Crews tighten the clamp of a slab dolly by hand, often with wet gloves. This is the part they turn. Datum: its inner face, on the screw's axis.

- It fits a 5/8-11 screw that ends 13.9 mm beyond the inner face.
- A hexagon nut, 23.8 mm across flats, locks against the inner face at 40 N m.
- A stuck-on disc, 25.4 mm across and 1.5 mm thick, hides the screw's end and must lie flush.
- A hand applies up to 10 N m, either way, and spins it through as many as 32 turns.
- It turns outboard of the wheels. Nothing may reach more than 85 mm from the axis, so that the dolly fits its rack.
- Rain and stone slurry.
- Make 1,500 a year.

Two wings suit both jobs: a finger spins them fast, and a gloved hand can pull hard. At 114.3 mm across they reach 57 mm from the axis, inside the 85 mm allowed. Pushed 50 mm from the axis on both sides, 10 N m takes 100 N a side.

The handle is milled from 6061-T6 flat bar, 15.9 mm thick, and anodised against the slurry. Its hub is 31.75 mm wide, so the lock nut bears fully on it; the wings narrow to 15.9 mm.

The thread runs 14.4 mm deep, about six turns, enough for locking at four times the hand's torque. A recess 25.8 mm across and 1.5 mm deep takes the disc flush, 0.5 mm clear of the screw's end. The outer edges are rounded by 1 mm for the hand. Two 13.5 mm holes flank the centre.

The model, in CadQuery:

```python
"""Handle. Tapped 5/8-11 UNC, screwed on with thread locker, and locked by the jam nut at 40 N m, four times a hand's full torque."""

from math import cos, radians, tan
import cadquery as cq

INCH = 25.4
LEAD_IN = 0.5  # chamfer on bores, spigots and shaft ends
UNC_5_8 = (5 / 8 * INCH, INCH / 11)
HANDLE_SPAN = 4.5 * INCH
HANDLE_WIDTH = 1.25 * INCH
HANDLE_THICK = 5 / 8 * INCH
WING_WIDTH = 5 / 8 * INCH
HANDLE_FLANK = 18  # degrees, from the hub down to each wing
HUB_CROWN, WAIST_R, TIP_R = 42, 30, 7
HANDLE_EDGE = 1
HANDLE_HOLE = 17 / 32 * INCH
HANDLE_HOLE_SPACING = 1.75 * INCH
CAP_THICK = 1.5
CAP_RECESS_D = 25.8


def handle_outline():
    tip, wing = HANDLE_SPAN / 2, WING_WIDTH / 2
    apex = HANDLE_WIDTH / 2 + HUB_CROWN * (1 / cos(radians(HANDLE_FLANK)) - 1)
    waist = (apex - wing) / tan(radians(HANDLE_FLANK))
    half = [(-tip, wing), (-waist, wing), (0, apex), (waist, wing), (tip, wing)]
    return half + [(-x, -y) for x, y in half]


handle = (
    cq.Workplane("XY")
    .polyline(handle_outline())
    .close()
    .extrude(HANDLE_THICK)
)
handle = handle.edges("|Z exc (<X or >X or <Y or >Y)").fillet(WAIST_R)
handle = handle.edges("|Z and (<Y or >Y)").fillet(HUB_CROWN)
handle = handle.edges("|Z and (<X or >X)").fillet(TIP_R)
handle = handle.faces("|Z").edges().fillet(HANDLE_EDGE)

handle = (
    handle.faces(">Z")
    .workplane(origin=(0, 0, HANDLE_THICK))
    .cboreHole(UNC_5_8[0], CAP_RECESS_D, CAP_THICK)
    .faces(">Z")
    .workplane(origin=(0, 0, HANDLE_THICK))
    .rarray(HANDLE_HOLE_SPACING, 1, 2, 1)
    .cskHole(HANDLE_HOLE, HANDLE_HOLE + 2 * LEAD_IN, 90)
)

result = handle
```
